A hydraulic cylinder of 90 mm bore, working at up to 180 bar, pushes and pulls on a welded fork through this pin. From the fork's middle, the cylinder's eye covers 20 mm to each side and holds a spherical bearing for a 45 mm pin; the fork's two bosses, bored 45 mm, run from 21 to 96 mm on each side. A 6 mm keeper, screwed to one boss, has two 11 mm holes 24 mm apart across the centre, and a 6 mm disc with a central 13.5 mm hole closes the other end. The pin may neither turn nor walk, must come out on site, and is needed 48 times a year.

The cylinder gives 6,362 mm² × 18 MPa = 114.5 kN. In double shear that is 57 kN on 1,586 mm², or 36 MPa. If the bosses carry on their first 20 mm, the lever from the half-eye is 21 mm and bending comes to about 135 MPa. The bearing sets the diameter, and hardened shafting carries this easily while resisting fretting.

I turn it and grind it to 44.94 mm, a sliding fit that lets it be drawn out. Tapered lead-ins help it through three bores in line.

It is 193 mm long, 1 mm more than the fork. With the keeper's end flush, the other end stands proud, so the disc clamps on the pin and not on the boss. One end has a central M12 thread. The other has two M10 threads at 12 mm from the centre, which tie it to the keeper so that it can't turn.

The model, in build123d:

```python
"""Ram pin. z = 0 is its own middle, 0.5 mm from the fork's middle toward the disc; the disc's end is +z."""

from collections import namedtuple
from build123d import *

PIN_PLAY = 0.06
THREAD_PITCH = {3: 0.5, 4: 0.7, 5: 0.8, 6: 1, 8: 1.25, 10: 1.5, 12: 1.75, 16: 2, 20: 2.5}
Pipe = namedtuple("Pipe", "d pitch flats")
G12 = Pipe(21, 1.814, 27)
LINK_PIN = 50
EndPlate = namedtuple("EndPlate", "d t screw length keeper key keys screws")
END_PLATES = {LINK_PIN: EndPlate(68, 8, 16, 35, 74, 10, 14, 31), 45: EndPlate(66, 6, 12, 25, 70, 10, 12, 29), 30: EndPlate(48, 5, 10, 25, 54, 6, 7.5, 21)}
PIN_FLOAT = 1
KEY_SCREWS = {10: 25, 6: 16}
Ram = namedtuple("Ram", "bore rod stroke closed barrel tube pin eye_r eye_w neck base piston gland port")
MAIN_RAM = Ram(90, 50, 435, 828, 709, 105, 45, 48, 40, 52, 30, 64, 70, G12)
RAM_BOSS_L = 75
RAM_FORK = MAIN_RAM.eye_w / 2 + 1


def section(*points):
    """Half the section of a turned piece, as (radius, z)."""
    with BuildSketch(Plane.XZ) as sketch:
        Polygon(*points, align=None)
    return sketch.sketch


def rod(d, length):
    """The section of a pin with a lead-in at each end."""
    r, z = (d - PIN_PLAY) / 2, length / 2
    return section((0, -z), (r - 1, -z), (r, 3 - z), (r, z - 3), (r - 1, z), (0, z))


BELOW = (Align.CENTER, Align.CENTER, Align.MAX)


def blind(d, depth, *places):
    with Locations(*places):
        Cylinder(d / 2, depth, align=BELOW, mode=Mode.SUBTRACT)


def tapped(d, depth, *places, pitch=None):
    """Blind threads, drilled three pitches deeper."""
    pitch = pitch or THREAD_PITCH[d]
    blind(d, depth, *places)
    blind(round((d - pitch) * 20) / 20, depth + 3 * pitch, *places)


def pin_ends(length):
    return Pos(0, 0, length / 2), Pos(0, 0, -length / 2) * Rot(180, 0, 0)


def keeper_keys(pin):
    return [(way * END_PLATES[pin].keys, 0) for way in (-1, 1)]


d = MAIN_RAM.pin
span = 2 * (RAM_FORK + RAM_BOSS_L)

end, length = END_PLATES[d], span + PIN_FLOAT
near, far = pin_ends(length)
with BuildPart() as part:
    revolve(rod(d, length), Axis.Z)
    tapped(end.screw, end.length - end.t + 4, near)
    tapped(end.key, KEY_SCREWS[end.key] - end.t + 3, *[far * Pos(*at) for at in keeper_keys(d)])

result = part.part
```
